- Closes the guide in which a gimbal arm slides for balancing, and keeps the arm from lifting out.
- Datum: motor axis, on the top face of the rotor; the arm slides along y.
- The guide is open at the top, 22.1 mm wide and 10 mm deep. The arm in it is 9.95 mm thick and must still slide.
- Flat lands on both sides reach from x = ±11 to ±18. They have M2.5 threads at x = ±14.6, y = ±14.
- The rotor is 53 mm across.
- When the vehicle brakes, one edge of the arm can push up with 240 N.
- Screw heads must not stand proud.
- Dry outdoor use; 400 a year.

With 240 N at the arm's edge, the cap works as a short lever between x = 11 and the screws at 14.6. It is 40 mm long and 3 mm thick. Less the two 5.6 mm countersinks, it sees about 240 × 3.6 / (28.8 × 3² / 6) = 20 MPa, so 6061 has plenty in hand. The thickness also takes the M2.5 countersinks, 1.55 mm deep, with metal left under each head.

The plate is 36 mm wide, flush with the lands, and has 4 mm corners. Its underside is plain and flat: the guide's depth alone sets the arm's 0.05 mm of play, so the screws can be drawn tight without pinching the slide.

A raised lip, 22 mm wide and 3 mm high with a 45° flank, stands at one end. The cap is milled from both sides and anodised.

CAD program (CadQuery, mm):

```python
"""Slide cap."""

import cadquery as cq

SADDLE_HALF = 18
CAP_SCREWS = [(x, y) for x in (-14.6, 14.6) for y in (-14, 14)]
CAP_T = 3
CAP_LIP = 3
CAP_LIP_Y = 14
ARM_W = 22


def sunk(body, d, points):
    """A clearance hole with the countersink of an ISO 10642 head."""
    return body.pushPoints(points).cskHole(d + 0.4, 2 * 1.12 * d, 90)


def make_slide_cap():
    plate = (
        cq.Workplane("XY")
        .box(2 * SADDLE_HALF, 40, CAP_T, centered=(True, True, False))
        .edges("|Z")
        .fillet(4)
    )
    cap = sunk(plate.faces(">Z").workplane(origin=(0, 0, CAP_T)), 2.5, CAP_SCREWS)
    lip = (
        cq.Workplane("YZ")
        .polyline([(CAP_LIP_Y, CAP_T), (CAP_LIP_Y + CAP_LIP, CAP_T + CAP_LIP), (20, CAP_T + CAP_LIP), (20, CAP_T)])
        .close()
        .extrude(ARM_W / 2, both=True)
    )
    return cap.union(lip)


result = make_slide_cap()
```
